- Turned by a hand knob, it moves a torch slide along a rack.
- Datum: middle of the teeth, z along the axis toward the knob.
- Rack: module 1, 20°, 7 wide, teeth 2.25 deep; the axis lies 4.4 mm from its tooth tips.
- It turns in a slot 7.4 wide, which narrows slightly when the slide is clamped.
- Bearings, bore 6: a bush from z = 3.7 to 15.7, and a hole from −3.7 to at least −11.2.
- It is put in from the knob's side through the bush's empty 13.5 mm seat.
- Knob: bore 6, 17 deep, from z = 16.3; set screw at z = 24.3.
- Load 35 N along the rack; about 30 mm of travel a turn wanted.
- Two per machine, 2,000 a year.

Ten teeth of module 1 move the slide π × 10 = 31.4 mm a turn. So few teeth would be undercut at the root; avoiding that needs a profile shift of 1 − 10/17 = 0.41, and I use 0.4. It also fits the given axis: 5 + 0.4 − 1 = 4.4 mm from the rack's tips. The tip diameter becomes 12.8, which still passes the 13.5 seat.

Teeth and spindle are one piece of C45, turned and then hobbed, so there is no key or press fit on a 6 mm shaft. The teeth are 6.5 wide and keep 0.45 mm to each side of the slot, so the pinion stays free when the slide is clamped. The spindle is 5.96 mm and runs from −10.2 to 31.3, supported on both sides of the teeth. A flat 0.5 deep over its last 12 mm takes the knob's set screw. Zinc plating keeps off rust.

CAD program (build123d, mm):

```python
"""Pinion. Cut on its spindle, with a tooth toward +x; the knob's end, with a flat, points to +z."""

from math import acos, cos, pi, radians, sin, tan
from build123d import *

MODULE = 1
PINION_TEETH = 10
PINION_SHIFT = 0.4
PRESSURE_ANGLE = 20
BACKLASH = 0.1
RACK_W = 7
RACK_PITCH = pi * MODULE
PINION_W = 6.5  # it stays free when the slide is clamped
SPINDLE_D = 6
SPINDLE_PLAY = 0.04
JOURNAL_L = 7
PINION_D = MODULE * (PINION_TEETH + 2 + 2 * PINION_SHIFT)
SPINDLE_FLAT = 0.5
SPINDLE_FLAT_L = 12
SPINDLE_EDGE = 0.4
BUSH_L = 12
SLEEVE_SLOT = RACK_W + 0.4
BUSH_MOUTH = SLEEVE_SLOT / 2 + BUSH_L
KNOB_SEAT = 15
KNOB_START = BUSH_MOUTH + 0.6
SPINDLE_END = KNOB_START + KNOB_SEAT
JOURNAL_END = -PINION_W / 2 - JOURNAL_L
CUT = Mode.SUBTRACT


def at_z(z):
    """Drawn in x and y, extruded toward +z."""
    return Plane.XY.offset(z)


def circles(plane, d, *centres):
    with BuildSketch(plane) as sketch:
        with Locations(*(centres or [(0, 0)])):
            Circle(d / 2)
    return sketch.sketch


def oblong(plane, u0, u1, v0, v1, r=0):
    with BuildSketch(plane) as sketch:
        with Locations(((u0 + u1) / 2, (v0 + v1) / 2)):
            Rectangle(abs(u1 - u0), abs(v1 - v0))
        if r:
            fillet(sketch.vertices(), r)
    return sketch.sketch


pitch_r, angle = MODULE * PINION_TEETH / 2, radians(PRESSURE_ANGLE)
base_r, tip_r, root_r = pitch_r * cos(angle), PINION_D / 2, pitch_r - MODULE * (1.25 - PINION_SHIFT)
half = (RACK_PITCH / 2 + 2 * PINION_SHIFT * MODULE * tan(angle) - BACKLASH) / (2 * pitch_r) + tan(angle) - angle

def flank(tooth, side, r):
    roll = acos(min(base_r / r, 1))
    turn = 2 * pi * tooth / PINION_TEETH + side * (half - tan(roll) + roll)
    return r * cos(turn), r * sin(turn)

with BuildPart() as pinion:
    with BuildSketch():
        with BuildLine():
            for k in range(PINION_TEETH):
                for side in (-1, 1):
                    Line(flank(k, side, root_r), flank(k, side, base_r))
                    ThreePointArc(*[flank(k, side, r) for r in (base_r, (base_r + tip_r) / 2, tip_r)])
                RadiusArc(flank(k, -1, tip_r), flank(k, 1, tip_r), -tip_r)
                RadiusArc(flank(k, 1, root_r), flank(k + 1, -1, root_r), -root_r)
        make_face()
    extrude(amount=PINION_W / 2, both=True)
    extrude(circles(at_z(JOURNAL_END), SPINDLE_D - SPINDLE_PLAY), SPINDLE_END - JOURNAL_END)
    ends = pinion.edges().sort_by(Axis.Z)
    chamfer([ends[0], ends[-1]], SPINDLE_EDGE)
    extrude(oblong(at_z(SPINDLE_END), -SPINDLE_D, SPINDLE_D, -SPINDLE_D, SPINDLE_FLAT - SPINDLE_D / 2), -SPINDLE_FLAT_L, mode=CUT)

result = pinion.part
```
